Between the battery and the circuit board of a cat toy ball there is a gap of 1.0 mm, and this piece fills it.
- Before the screws go in, it must hold the board down on its locating pins while the unit is handled and two plugs are pressed in.
- Afterwards it keeps the pouch cell from lifting in falls, without pressing hard on it.
- Below: a taped, flat face of 22 × 11 mm on the cell.
- Above: the board's bare underside. Two socket legs stick out of it by 0.2 mm, 2.4 mm to each side of the middle.
- The gap varies with the cell's thickness, and the cell swells a little with age.
- One per ball, 300,000 a year, placed by hand.

A gap that changes with the cell calls for something soft, and holding the board calls for glue on both faces: double-sided foam tape, cut on a steel-rule die.

It is 1.5 mm thick when free. Screwing the board down to its 1.0 mm gap squeezes it by a third, so it still touches under a thin cell and has travel left for one that swells. The two socket legs sink into the foam and stay 0.8 mm from the taped face.

The outline is 8 × 11 mm: the full width of the taped face, but little more than a third of its length. That keeps the force on the pouch low and still gives 88 mm² of adhesive to hold a light board. The corners are rounded by 1 mm.

CAD program (build123d, mm):

```python
"""Cell pad."""

from build123d import *

PAD, PAD_ROUND = (8, 11, 1.5), 1  # drawn free; the board squeezes it by a third

with BuildPart() as pad:
    with BuildSketch():
        RectangleRounded(PAD[0], PAD[1], PAD_ROUND)
    extrude(amount=PAD[2])

result = pad.part
```
